In a fighting robot's chest, a soft lithium pack of 72 × 34 × 22 mm, or up to 76 mm wide, slides in from the rear and must stay put in falls; 300 robots are built a year. From the pack's centre, the waist axis is 2 mm to the rear, where screw heads stand 1.6 mm above the floor within a radius of 9 mm; four posts, 3.5 mm across with M2 screws from below, stand 48 mm to each side and 12 mm to front and rear; cable grommets 16 mm across lie 44 mm to each side and 22.5 mm to the rear, and the flat floor ends 35.5 mm to the rear. Foam 3 mm thick, squeezed by 1 mm, cushions the pack's front, and a film disc of 25 × 0.4 mm over the waist screws and a sensor strip of 4 × 18 × 0.6 mm lie under it. Behind the pack, a foam buffer on the chest's rear door, squeezed by 9 mm, pushes it home; above it, a plate on the posts closes the bay 25 mm over the tray's floor.

The pack must not rest on screw heads, so the tray has a 2 mm floor with a 20 mm hole round them. The film disc sits flush in a recess over that hole, its underside just at the heads' height. A groove takes the sensor strip.

All this detail faces upward and the underside is flat, so the tray prints in PETG without supports, and 300 a year need no mould.

Side walls 12 mm high stand 77 mm apart, enough for the widest pack. Their last 6 mm flare by 2 mm each, and the floor's rear edge ramps down by 1.4 mm, so that a pack pushed in blind doesn't catch. Two front stops carry the foam and leave 48 mm between them for a finger to push the pack out. The posts clamp the tray through 2.4 mm holes, so it needs no screws of its own. Its corners are cut back round the grommets.

CAD program (build123d, mm):

```python
"""Battery tray. Clamped to the floor under the four posts. It carries the soft pack over the waist screws, and is open in front, where a finger pushes the pack out."""

from build123d import *

T = 1.5
SETBACK = 2 * T  # from a square corner to the start of its bend
M2_CLEAR = 2.2
HORN_D = 20
CHEST_Y = -4
CHEST_DEPTH = 84
DECK_W, DECK_INSIDE = 102, CHEST_DEPTH / 2 - T  # top and floor
FLOOR_CABLE = (44, 20.5)
GROMMET_HOLE = 12
GROMMET_LIP = 2
BATTERY_Y, POST_PITCH, LID = -2, (96, 24), (104, 32, 2)
BATTERY = (72, 34, 22)
BAY_W, TRAY_T, TRAY_WALL, TRAY_WALL_H = 77, 2, 3, 12  # the bay is as high as the posts, and takes 3S packs to 76 x 36 x 24
TRAY_STOP, TRAY_FLARE, TRAY_RAMP = 24, (2, 6), (4, 1.4)  # the front stops' inner ends; lead-ins of the side walls and of the floor
FOAM_PAD = (14, 10, 3)
FOAM_SQUEEZE = 1
SHIELD_D, SHIELD_T = 25, 0.4  # a film flush in the tray, between the waist screws and the soft pack
THERMISTOR = (4, 18, 0.6)
THERMISTOR_X = 20


def four(x, y):
    return [(x, y), (-x, y), (-x, -y), (x, -y)]


DOWN = (Align.CENTER, Align.CENTER, Align.MAX)


def holes(points, d=M2_CLEAR):
    with Locations(*points):
        Circle(d / 2, mode=Mode.SUBTRACT)


def panel(x0, x1, y0, y1, r=0, mode=Mode.ADD):
    with Locations(((x0 + x1) / 2, (y0 + y1) / 2)):
        RectangleRounded(x1 - x0, y1 - y0, r, mode=mode) if r else Rectangle(x1 - x0, y1 - y0, mode=mode)


POST_HOLES = four(POST_PITCH[0] / 2, POST_PITCH[1] / 2)
GROMMETS = [(way * FLOOR_CABLE[0], FLOOR_CABLE[1]) for way in (1, -1)]
STOP_Y = FOAM_SQUEEZE - FOAM_PAD[2] - BATTERY[1] / 2  # the face of the tray's front stops, from the middle of the pack

side, front, rear = BAY_W / 2, STOP_Y - TRAY_WALL, CHEST_Y + DECK_INSIDE - SETBACK - BATTERY_Y
apron, mouth = FLOOR_CABLE[0] - GROMMET_HOLE / 2 - GROMMET_LIP - 1, LID[1] / 2 - 2
with BuildPart() as tray:
    with BuildSketch():
        panel(-DECK_W / 2, DECK_W / 2, front, LID[1] / 2, 3)
        panel(-apron, apron, 0, rear, 2)
        holes([(x, y - BATTERY_Y) for x, y in GROMMETS], GROMMET_HOLE + 2 * GROMMET_LIP + 0.4)
        holes([(0, -BATTERY_Y)], HORN_D)  # round the waist screws
        holes(POST_HOLES, M2_CLEAR + 0.2)
    extrude(amount=TRAY_T)
    with BuildSketch(Plane.YZ):  # ramp
        Polygon((rear - TRAY_RAMP[0], TRAY_T), (rear, TRAY_T - TRAY_RAMP[1]), (rear, TRAY_T), align=None)
    extrude(amount=apron, both=True, mode=Mode.SUBTRACT)
    with BuildSketch(Plane.XY.offset(TRAY_T)):  # front stops, and side walls that flare toward the door
        Polygon((TRAY_STOP, front), (side + TRAY_WALL, front), (side + TRAY_WALL, mouth), (side + TRAY_FLARE[0], mouth), (side, mouth - TRAY_FLARE[1]), (side, STOP_Y), (TRAY_STOP, STOP_Y), align=None)
        mirror(about=Plane.YZ)
    extrude(amount=TRAY_WALL_H)
    with Locations((0, -BATTERY_Y, TRAY_T)):
        Cylinder(SHIELD_D / 2 + 0.3, SHIELD_T, align=DOWN, mode=Mode.SUBTRACT)
    with Locations((THERMISTOR_X, front, TRAY_T)):
        Box(THERMISTOR[0] + 1, THERMISTOR[1] + 0.5, THERMISTOR[2], align=(Align.CENTER, Align.MIN, Align.MAX), mode=Mode.SUBTRACT)

result = tray.part
```
